When a 43 g indoor quadcopter meets a wall, this part must touch first and keep the wall off a 45 mm propeller. Its datum is the motor axis, with heights from the floor. The blades turn at z 27.3. The part attaches by hand, from outside, to a round motor housing of 4.4 mm radius, between rings at z 11.5 and 15.15. The housing has a slot 2.06 mm wide facing outward, and on its inner side two shoulders sloped at 55 degrees, just before a 6.5 mm wide arm. From the motor axis inward the housing's sides run flat, 4.4 mm from its middle, to these shoulders, which begin 1.9 mm inward of the axis. It has to come off before the arm folds. In a head-on knock the arm gives way at up to about 2 N on the rim, so the attachment must hold more than that. Every gram costs flying time. Each craft carries four, which makes 800,000 a year.

Clipping on and off again and again asks for a plastic that flexes without cracking, so the guard is moulded in polypropylene.

A collar 3.55 mm high fits between the housing's rings. Its two jaws spring over the housing and hook 0.4 mm deep behind the shoulders. They stay slightly pressed, so the guard doesn't rattle. A key at the back enters the slot and stops the guard from turning when the rim is hit to one side.

To save mass the rim covers only about 116 degrees. Its inner radius of 28.1 mm leaves 5.6 mm to the blade tips. It is 2.5 mm wide in the middle and tapers to 1.2 mm at the ends.

Two spokes, 80 degrees apart, run low under the propeller and climb to the rim, staying more than 4 mm below the tips. They are deepest at the collar, where bending is greatest.

The part in CadQuery (millimetres):

```python
"""Guard."""

import math
import cadquery as cq

DECK = 16
END_PLAY = 0.05  # over and under an arm
ARM_SEAM = 11.5
ARM_TOP = DECK - END_PLAY
POD_R = 4.4
POD_RING = 0.8
SHOULDER_X, SHOULDER_SLOPE = -1.9, 55  # the guard's hooks catch behind a shoulder on each side of the pod
KEY_HALF = 1
MOTOR_D = 7
BORE_R = MOTOR_D / 2 + 0.1
GUARD_R, GUARD_HALF_ARC, GUARD_MID, GUARD_TIP = 28.1, 58, 2.5, 1.2
GUARD_Z, GUARD_THICK = 26.4, 1.5
SPOKE_ANGLE, SPOKE_WIDE = 40, 1.5
COLLAR_BOTTOM, COLLAR_TOP = ARM_SEAM + 0.05, ARM_TOP - POD_RING - 0.05
COLLAR_Z = (COLLAR_BOTTOM + COLLAR_TOP) / 2
COLLAR = [(6.3, 0), (5.95, 40), (5.5, 80), (5.45, 110), (5.5, 131)]  # its outside, from the back to a jaw's tip: radius, angle
SPOKE = [(POD_R + 0.4, COLLAR_Z), (6.6, COLLAR_Z), (20, 19), (GUARD_R - 1.1, GUARD_Z), (GUARD_R + 0.6, GUARD_Z)]  # middle line: radius, height
SPOKE_DEEP = (2.8, 2.8, 1.6, 1.2, 1.2)  # at each of these points
NIB_ANGLE, NIB_R, SPOKE_BLEND = 111, 0.65, 0.9
HOOK = 0.4
JAW_GRIP = 0.1


def polar(radius, degrees):
    return radius * math.cos(math.radians(degrees)), radius * math.sin(math.radians(degrees))


def both_sides(half):
    return [*half, *((x, -y) for x, y in reversed(half) if y)]


def shoulder(y):
    """The point at y on the slope that a guard's hook bears on, from the pod's axis."""
    return SHOULDER_X - (POD_R - y) / math.tan(math.radians(SHOULDER_SLOPE)), y


def make_rim():
    """A concentric inner edge and a fuller outer one, with round tips."""
    tip_mid, tip_end = GUARD_R + GUARD_TIP / 2, GUARD_HALF_ARC + math.degrees(GUARD_TIP / 2 / GUARD_R)
    return (
        cq.Workplane(origin=(0, 0, GUARD_Z - GUARD_THICK / 2))
        .moveTo(*polar(GUARD_R, -GUARD_HALF_ARC))
        .threePointArc((GUARD_R, 0), polar(GUARD_R, GUARD_HALF_ARC))
        .threePointArc(polar(tip_mid, tip_end), polar(GUARD_R + GUARD_TIP, GUARD_HALF_ARC))
        .threePointArc((GUARD_R + GUARD_MID, 0), polar(GUARD_R + GUARD_TIP, -GUARD_HALF_ARC))
        .threePointArc(polar(tip_mid, -tip_end), polar(GUARD_R, -GUARD_HALF_ARC))
        .close()
        .extrude(GUARD_THICK)
        .faces("|Z").edges().chamfer(0.25)
    )


def collar_room(plane, height):
    """Inside the collar, with its jaws not yet spread: round the pod's front, along its flats, down the hooks, and out by the lead-in."""
    (x0, y0), (x1, y1) = shoulder(POD_R + JAW_GRIP + 0.05), shoulder(POD_R - HOOK)
    mouth = y1 - JAW_GRIP
    points = both_sides([(0, POD_R), (x0, y0 - JAW_GRIP), (x1, mouth), (x1 - 0.8, mouth), (x1 - 2.3, mouth + 0.6)])
    return cq.Workplane(plane).polyline(points).threePointArc((POD_R, 0), points[0]).close().extrude(height)


def make_collar():
    plane = cq.Plane(origin=(0, 0, COLLAR_BOTTOM))
    height = COLLAR_TOP - COLLAR_BOTTOM
    outside = both_sides([polar(*p) for p in reversed(COLLAR)])
    nibs = (
        cq.Workplane(plane)
        .pushPoints([polar(COLLAR[-2][0], s * NIB_ANGLE) for s in (1, -1)])
        .circle(NIB_R)
        .extrude(height)
    )
    key = (
        cq.Workplane(plane)
        .polyline(both_sides([(POD_R + 0.5, KEY_HALF), (BORE_R + 0.2, KEY_HALF), (BORE_R + 0.05, KEY_HALF - 0.15)]))
        .close()
        .extrude(height)
    )
    return (
        cq.Workplane(plane)
        .spline(outside)
        .close()
        .extrude(height)
        .union(nibs)
        .cut(collar_room(plane, height))
        .union(key)
    )


def spoke_side():
    """A spoke seen from the side: its middle line, thickened most toward the collar."""
    line = [cq.Vector(r, z) for r, z in SPOKE]
    ways = [(b - a).normalized() for a, b in zip(line, line[1:])]
    across = [cq.Vector(0, 0, deep / 2).cross(a + b) * (1 / (1 + a.dot(b)))
              for deep, a, b in zip(SPOKE_DEEP, ways[:1] + ways, ways + ways[-1:])]
    return [p + n for p, n in zip(line, across)] + [p - n for p, n in zip(line, across)][::-1]


def make_spoke():
    start, side = GUARD_R - SPOKE_BLEND, SPOKE_WIDE / 2 - 0.02
    bend = (start + 0.7 * SPOKE_BLEND, side + 0.3 * SPOKE_BLEND)
    wide = side + SPOKE_BLEND
    blend = (
        cq.Workplane(origin=(0, 0, GUARD_Z - 0.45))
        .moveTo(start, side)
        .threePointArc(bend, (GUARD_R, wide))
        .lineTo(GUARD_R + 0.4, wide)
        .lineTo(GUARD_R + 0.4, -wide)
        .lineTo(GUARD_R, -wide)
        .threePointArc((bend[0], -bend[1]), (start, -side))
        .close()
        .extrude(0.9)
    )
    return cq.Workplane("XZ").polyline(spoke_side()).close().extrude(SPOKE_WIDE / 2, both=True).union(blend)


def make_guard():
    guard, spoke = make_collar(), make_spoke()
    for s in (1, -1):
        guard = guard.union(spoke.rotate((0, 0, 0), (0, 0, 1), s * SPOKE_ANGLE))
    return guard.union(make_rim())


result = make_guard()
```
